For a cardboard toy arm: the lever that a child squeezes to shut the jaws. It is made of two identical layers; please design one.

Datum is the pivot, a post with a 5 mm barrel; x runs up the lever, y forward.

The string leaves through the lever at (44, 3), forward and down, on a line 33 to 42 mm from the pivot. Its end is wound on a slanted line from (55, −25), on a cleat layer behind, to (62.7, 11.2) at the front. That cleat layer sends a folded key through yours: 10 wide, its outer face at x = −15, its bend ending at x = −12. Two rubber bands, 1.1 mm thick, pull straight down 17.5 to 19.8 mm ahead of the pivot and 3 mm above it when the lever leans 16° forward.

The pivot sits in a tower, with walls 27.5 mm ahead and 26 mm behind. Their rims are 11.5 and 15 mm above it. The lever swings from 4° to 31° forward. The hand gives up to 10 N at x = 88. Quantity: 40,000 layers a year.

The hand acts at 88 mm and the string at 33 mm or more, so 10 N pulls the string with up to 27 N. The largest moment is at the eye: 10 × 44 = 440 N mm. Two layers of 1.5 mm card, 30 mm wide, hold that at about 1 MPa averaged over the thickness. The eye lies near the middle of the width, where it weakens the lever least.

Below the pivot a short tail carries the key's slot. It is 3.1 mm long, because the key's bend also has to fit in it.

The bands hang on a finger that points forward inside the tower, with a 2 mm barb at its end. The finger is turned 16° to the lever, so it is level in mid-travel and the bands do not creep off. A 3 mm notch in the front edge holds the winding.

The flutes run lengthwise. A steel-rule die cuts everything in one stroke, and both layers are the same blank.

The model, in CadQuery:

```python
"""Grip lever."""

from math import asin, cos, degrees, radians, sin
import cadquery as cq

T = 1.5
CREASE_R = T  # inside radius of every fold
FOLD = CREASE_R + T  # from a fold's outer corner to where the flat begins
LAP = 0.1  # beside the key and at its outer face, in its slot
LEVER_W = 30
EYE_D = 4  # the string's eye
PIVOT_D = 5.3
BAND_PITCH = 1.15
HOOK_W, HOOK_TIP, HOOK_BARB = 8, 3, 2
GRIP_LEVER_L, GRIP_LEAN, LEVER_EYE = 88, 16, (44, 3)
LEVER_BANDS, LEVER_HOOK = 2, (17.5, 3)  # ahead of the lever's axis and over it; 17 to 25 N mm take the grip lever forward
WINDING_FROM, WINDING_L, WINDING_SLANT = (55, -25), 37, 78  # from between the cleat's lobes to the notch in the front edge
NOTCH_W = 3
GRIP_TAIL_L, GRIP_TAIL_R = 9, 12  # inside the tower
PLY_KEY_AT, PLY_KEY_W = -15, 10  # the cleat paddle's key, which takes the grip lever's torque at its tail


def turned(point, angle, origin=(0, 0)):
    """A point of a plane, turned about zero and then moved to origin."""
    c, s = cos(radians(angle)), sin(radians(angle))
    return origin[0] + point[0] * c - point[1] * s, origin[1] + point[0] * s + point[1] * c


def hook(root, seat, bands, up):
    """The corners of a finger from root outward. The bands lie side by side from seat on, over it (up = 1) or under it (-1), behind a barb."""
    barb, level = seat[0] + bands * BAND_PITCH, seat[1]
    tip = barb + HOOK_TIP
    return [(out, level + up * rise) for out, rise in ((root, 0), (barb, 0), (barb, HOOK_BARB), (tip, HOOK_BARB), (tip, -HOOK_W), (root, -HOOK_W))]


def on_winding(along, across=0):
    return turned((along, across), WINDING_SLANT, WINDING_FROM)


r = LEVER_W / 2
tail = (-GRIP_TAIL_L, 0)
taper = degrees(asin((r - GRIP_TAIL_R) / GRIP_TAIL_L))  # of the tail's sides

finger = (
    cq.Workplane("XY")
    .polyline([(z, ahead) for ahead, z in hook(0, LEVER_HOOK, LEVER_BANDS, 1)])  # inside the tower
    .close()
    .extrude(T)
    .rotate((0, 0, 0), (0, 0, 1), -GRIP_LEAN)
)

front_notch = (
    cq.Workplane("XY")
    .rect(LEVER_W, NOTCH_W)
    .extrude(T)
    .rotate((0, 0, 0), (0, 0, 1), WINDING_SLANT)
    .translate((*on_winding(WINDING_L + LEVER_W / 2), 0))
)

key_slot = (
    cq.Workplane("XY")
    .center(PLY_KEY_AT + (FOLD - LAP) / 2, 0)
    .rect(FOLD + LAP, PLY_KEY_W + 2 * LAP)
    .extrude(T)
)

lever = (
    cq.Workplane("XY")
    .moveTo(0, -r)
    .lineTo(GRIP_LEVER_L, -r)
    .threePointArc((GRIP_LEVER_L + r, 0), (GRIP_LEVER_L, r))
    .lineTo(0, r)
    .threePointArc(turned((r, 0), 90 + taper / 2), turned((r, 0), 90 + taper))
    .lineTo(*turned((GRIP_TAIL_R, 0), 90 + taper, tail))
    .threePointArc((-GRIP_TAIL_L - GRIP_TAIL_R, 0), turned((GRIP_TAIL_R, 0), -90 - taper, tail))
    .lineTo(*turned((r, 0), -90 - taper))
    .threePointArc(turned((r, 0), -90 - taper / 2), (0, -r))
    .close()
    .extrude(T)
    .cut(key_slot)
    .union(finger)
    .cut(front_notch)
)

eye = cq.Workplane("XY").moveTo(*LEVER_EYE).circle(EYE_D / 2).extrude(T)
pivot = cq.Workplane("XY").circle(PIVOT_D / 2).extrude(T)

result = lever.cut(eye).cut(pivot)
```
